- Turned by a handwheel, it sets the height of a disc stack in a steam trap. 5,000 a year.
- Heights are from the foot, which presses on the discs with up to 40 N.
- Bush: stainless, M11 × 0.75, 12.5 mm long. With the stem fully in, its top face is at 19 and must stop the stem.
- Bonnet: a second stop, 9 mm above the bush, round a 9 mm hole. The space between is 15 mm wide. The stem needs 6 mm of travel.
- Valve shaft: 4.8 mm, rising into the foot to 18.5 at most, with a 7 mm ring on it that rises to 7.1. The stem must guide the shaft's top but never touch its end.
- Packing: 8 mm bore, rubbing between 28 and 41.5.
- Handwheel: 6.3 mm square hole, 5 mm long, starting at 59.5; then a 0.6 mm washer and an M5 nut, 4.7 mm high.
- A hand gives up to 5 N m. Steam at 184 °C.

The stem turns in stainless steel and slides in packing, so it is free-cutting brass, turned from bar with its square milled, then chromed.

A collar 14 mm wide and 3 mm thick, its underside at 19, lands on the bush. It leaves 6 mm, or eight turns, before it meets the bonnet. Being wider than the 9 mm hole, it also keeps pressure from blowing the stem out. Full hand torque pulls with about 3.7 kN. At the thread relief, bored through at 5 mm, that is 65 MPa.

The foot has two bores. The first, 7.8 mm wide and 8 mm deep, clears the ring and gathers the shaft's top. The second, 5 mm wide, guides the shaft and ends at 19.5, 1 mm beyond its highest point.

The shank is 7.9 mm through the packing. The 6.2 mm square sees about 100 MPa at 5 N m. It is 4.5 mm long, shorter than the hub, so the nut clamps the wheel.

The part in CadQuery (millimetres):

```python
"""Stem."""

import cadquery as cq
from math import radians, tan

STEM_M, STEM_PITCH = 11, 0.75  # ISO 261 fine, running in the stainless bush
WHEEL_M, WHEEL_PITCH = 5, 0.8
BODY_H = 69
FLOOR_Z = 14
JOINT_GAP = 0.6  # left open outside each gasket
SPIGOT_L = 10.5
BUSH_L = 12.5
STEM_D, STEM_SHOULDER = 7.9, 59.5
STOP_D, STOP_T, STEM_RELIEF = 14, 3, 2  # a collar stops it on bush and back seat, so that only a spring presses the cone
SQUARE_AF, SQUARE_L, WHEEL_RELIEF, STEM_L = 6.2, 4.5, 1.1, 70.5
FOOT_BORE, FOOT_DEPTH, FOOT_EDGE = 7.8, 8, 0.3  # gathers the valve shaft and takes its top E-ring
END_PLAY = 1  # left over the valve shaft at zero
ORIFICE_D, ORIFICE_Z, SEAT_FACE = 3, 1, 0.4  # small, so that the return spring can open it against 1.0 MPa
GUIDE_BORE = 5
SHAFT_L = 57
TIP_D = 0.8
GUIDE_AT = 11
GUIDE_T = 1
PLATE_H = 8.5
PILOT_H = 1.5
DISC_T = 1
SPACER_T = 0.4
PAIRS = 5
LIFT = 2
OVERTRAVEL = 6.5
SQUEEZE = 2  # overtravel taken at zero, which holds the trap shut even when cold
PLATE_AT = GUIDE_AT + GUIDE_T + PILOT_H + OVERTRAVEL
STACK_AT, PAIR_H = PLATE_AT + PLATE_H, 2 * DISC_T + SPACER_T
SEAT_Z = FLOOR_Z + JOINT_GAP
SHAFT_Z = SEAT_Z + ORIFICE_Z - SEAT_FACE - (ORIFICE_D - TIP_D) / 2 + LIFT
STACK_Z = SHAFT_Z + STACK_AT
STEM_Z = STACK_Z + PAIRS * PAIR_H
PILOT_DEPTH = SHAFT_Z + SHAFT_L + SQUEEZE + END_PLAY - STEM_Z
BONNET_Z = BODY_H + JOINT_GAP
BUSH_Z = BONNET_Z - SPIGOT_L
STOP_AT = BUSH_Z + BUSH_L + LIFT + SQUEEZE - STEM_Z


def turned(*outline):
    """A solid of revolution about z from (diameter, z) points, closed to the axis at both ends."""
    points = [(0, outline[0][1]), *((d / 2, z) for d, z in outline), (0, outline[-1][1])]
    return cq.Workplane("XZ").polyline(list(dict.fromkeys(points))).close().revolve(360, (0, 0, 0), (0, 1, 0))


def root(major, pitch):
    """Diameter of a thread's relief and of its start chamfer."""
    return major - 1.5 * pitch


def shank(major, pitch, shoulder, end, relief):
    """Outline of an outside thread: relief groove at the shoulder, chamfer at the end."""
    way, low = (1 if end > shoulder else -1), root(major, pitch)
    start = shoulder + way * relief
    return [(low, shoulder), (low, start), (major, start), (major, end - way * (major - low) / 2), (low, end)]


def point(d, angle=140):
    """Length of a drill's point."""
    return d / 2 / tan(radians(angle / 2))


square_top = STEM_SHOULDER + SQUARE_L
stem = turned(*shank(STEM_M, STEM_PITCH, STOP_AT, 0, STEM_RELIEF)[::-1], (STOP_D, STOP_AT), (STOP_D, STOP_AT + STOP_T), (STEM_D, STOP_AT + STOP_T),
              (STEM_D, square_top - 1), (STEM_D - 1, square_top), *shank(WHEEL_M, WHEEL_PITCH, square_top, STEM_L, WHEEL_RELIEF))
around_square = cq.Workplane("XY").workplane(offset=STEM_SHOULDER).circle(STEM_D).rect(SQUARE_AF, SQUARE_AF).extrude(SQUARE_L)
foot = turned((FOOT_BORE + 2 * FOOT_EDGE, 0), (FOOT_BORE, FOOT_EDGE), (FOOT_BORE, FOOT_DEPTH), (0, FOOT_DEPTH + point(FOOT_BORE)))
pilot = turned((GUIDE_BORE, 0), (GUIDE_BORE, PILOT_DEPTH), (0, PILOT_DEPTH + point(GUIDE_BORE)))

result = stem.cut(around_square).cut(foot).cut(pilot)
```
